- Holds a spring-loaded locking bolt that pins a manipulator's joint while the machine is wheeled about.
- Used in two places: on a round column of 140 mm, and on a flat steel cheek.
- Datum: the top face of the disc below. The bolt's axis is upright, 24 mm out from the column or cheek.
- The bolt's body has an M20 × 1.5 thread and a 22 mm hexagon. The hexagon's seat must stand 23 mm above the disc.
- The 12 mm pin drops 8 mm into the disc.
- Screw heads 10 mm high on the disc pass underneath, outside the bolt. Its body reaches down to 2 mm above the disc, and they pass 3 mm beside it.
- Load: 2.6 kN sideways on the pin, from a 200 N shove 1 m out.
- 120 a year.

One shape serves both places if its welded edge is straight. It lies flush on the cheek. On the round column it touches in the middle and leaves 3.5 mm at each side, which the weld fills.

The plate is 44 × 44 × 10 mm, laser-cut from S235 and tapped M20 × 1.5 in a jig, 24 mm from the welded edge. With its top 23 mm above the disc, 10 mm of plate leaves 13 mm below, so the screw heads pass with 3 mm to spare.

The pin is caught about 22 mm below the plate's middle, so the shove twists the plate with 57 N·m. That gives roughly 45 MPa of shear at the root. The two outer corners are rounded to 12 mm.

The part in FreeCAD (millimetres):

```python
"""Parking lug. About its bolt; the edge that is welded lies toward -x. z = 0 is the underside, 13 above the disc."""

import FreeCAD as App
import Part
from FreeCAD import Vector

PARK_THREAD = (20, 1.5)
PARK_LUG = (44, 44, 10)
PARK_REACH = 24


def holes(shape, diameter, points):
    """Round holes through the lug."""
    return shape.cut([Part.makeCylinder(diameter / 2, PARK_LUG[2], Vector(x, y, 0)) for x, y in points])


part = Part.makeBox(*PARK_LUG, Vector(-PARK_REACH, -PARK_LUG[1] / 2, 0))
corners = [
    e
    for e in part.Edges
    if e.BoundBox.ZLength > PARK_LUG[2] / 2 and e.CenterOfMass.x > 0
]
part = part.makeFillet(12, corners)
part = holes(part, PARK_THREAD[0], [(0, 0)])

result = part
Part.show(result)
```
